A folded cover of 2 mm mild steel, about 3 kg, shields a motor on a robot's turning deck. Its front reaches down to the deck, but its rear panel ends 146 mm above it. Design the rear leg.

Take the deck as height 0, the panel's outer face as depth 0 and the left screw hole, seen from the front, as width 0. The panel is flat from −115 to +117 in width. The deck has two M6 holes at widths 0 and 35, both 18 mm behind the panel's face. They are reached from above with a hex key.

The leg carries its share of the cover through the deck's hard starts and stops. Cover and leg must come off as one piece and are painted together. We make 400 a year.

One bend does the job: an upright strip with a foot turned back over the two holes. It is 2 mm DC01 like the cover, so the two spot-weld evenly and take the same paint. Laser and press brake need no tool of their own.

The strip lies on the panel's outer face and rises to 176 above the deck, which gives a 30 mm overlap for the welds. It is 94 wide, from −17 to +77.

The foot reaches 28 behind the panel. Its two 7 mm holes leave the M6 screws some play, as a folded cover never sits exactly. The holes' edges are 12.5 mm from the upright, so screw head and key have room.

The part in FreeCAD (millimetres):

```python
"""Cover stay. x is width, y depth and z height; the brief's zero lies at x = -185, y = 189, z = 364."""

import math

import FreeCAD as App
import Part
from FreeCAD import Vector

SHEET = 2
DECK_Z = 364
J1_COVER_SCREWS = [(x, y) for y in (-14, 207) for x in (-185, -150)]  # in the deck: the cover's front pair, then the leg's two

J1_COVER_REAR, J1_COVER_LEGS = 189, (-202, -108)


def cover_stay_sheet():
    """Rear leg of the J1 cover, spot-welded to it."""
    y, foot = J1_COVER_REAR + SHEET, DECK_Z + SHEET
    start, end = J1_COVER_LEGS
    top, front = 540, y + 26
    radius = 1
    outer = radius + SHEET
    centre = Vector(start, y + radius, foot + radius)
    diagonal = Vector(0, -math.sqrt(0.5), -math.sqrt(0.5))

    def at(y, z):
        return Vector(start, y, z)

    section = Part.Wire([
        Part.LineSegment(at(J1_COVER_REAR, top), at(J1_COVER_REAR, DECK_Z + outer)).toShape(),
        Part.Arc(at(J1_COVER_REAR, DECK_Z + outer), centre + diagonal * outer, at(J1_COVER_REAR + outer, DECK_Z)).toShape(),
        Part.LineSegment(at(J1_COVER_REAR + outer, DECK_Z), at(front, DECK_Z)).toShape(),
        Part.LineSegment(at(front, DECK_Z), at(front, foot)).toShape(),
        Part.LineSegment(at(front, foot), at(y + radius, foot)).toShape(),
        Part.Arc(at(y + radius, foot), centre + diagonal * radius, at(y, foot + radius)).toShape(),
        Part.LineSegment(at(y, foot + radius), at(y, top)).toShape(),
        Part.LineSegment(at(y, top), at(J1_COVER_REAR, top)).toShape(),
    ])
    sheet = Part.Face(section).extrude(Vector(end - start, 0, 0))
    holes = [Part.makeCylinder(7 / 2, 3 * SHEET, Vector(hole_x, hole_y, DECK_Z - SHEET))
             for hole_x, hole_y in J1_COVER_SCREWS[2:]]
    return sheet.cut(holes)


result = cover_stay_sheet()
Part.show(result)
```
